Two parallel channel beams carry a transformer beside its pole. A square tube joins them, and a brace pushes up under the tube, a little off its middle. Each end of the tube needs a piece by which it is bolted to a beam; one design serves both.

- Tube: 50 x 50 mm, wall 4 mm, welded to this piece on the bolt's axis.
- Beams: 80 mm high, 6 mm thick, outside bends 12 mm in radius and inside bends 6 mm. An 18 mm hole lies at mid-height of the web.
- One end meets a beam's flat back. The other goes inside a channel, 68 mm between flanges.
- One bolt M16 x 25 with a 3 mm washer, put in from the beam's far side.
- Load at each end: up to 3.9 kN upright and 3.0 kN along the beam. The brace also twists the tube about the bolts with 145 N m, which must not turn it.
- Galvanised, outdoors. 1,000 a year.

The tube hides the back of this piece, so a nut there could be neither placed nor held. The thread is therefore in the piece itself. Washer and web use 9 mm of the M16 x 25 bolt, which leaves 16 mm, so the plate is 16 mm thick and the thread is one diameter long.

One bolt can't be trusted to stop 145 N m of twist by friction alone. The plate is 60 mm long and 66 mm high, with 1 mm to spare under each flange of the channel that takes it in. After turning by about 2° its corners meet the flanges.

A square edge would foul the channel's 6 mm inside bends, so the bolted face has a 5 mm chamfer all round. That also leaves a face 56 mm high, as high as the flat on the other beam's back.

The blank is laser cut from S235, which welds to the tube, then chamfered, drilled and tapped. The thread is masked from the zinc.

CAD program (OpenSCAD, mm):

```openscad
// Cross end. The rear one fits between its beam's flanges, so that the brace can't turn the cross member on its bolts; the chamfer clears the beam's bends.

$fn = 96;

BAND_W = 60;
BEAM_H = 80;
BEAM_T = 6;
SEAT_T = 16;
CROSS_END_H = BEAM_H - 2 * BEAM_T - 2;
CROSS_END_EDGE = 5;

eps = 0.01;

module block(size) {
    linear_extrude(size[2])
        square([size[0], size[1]], center = true);
}

module chamfered_block(size, edge) {
    hull() {
        block([size[0], size[1], size[2] - edge]);
        block([size[0] - 2 * edge, size[1] - 2 * edge, size[2]]);
    }
}

difference() {
    chamfered_block([BAND_W, CROSS_END_H, SEAT_T], CROSS_END_EDGE);
    translate([0, 0, -eps])
        cylinder(h = SEAT_T + 2 * eps, d = 16);
}
```
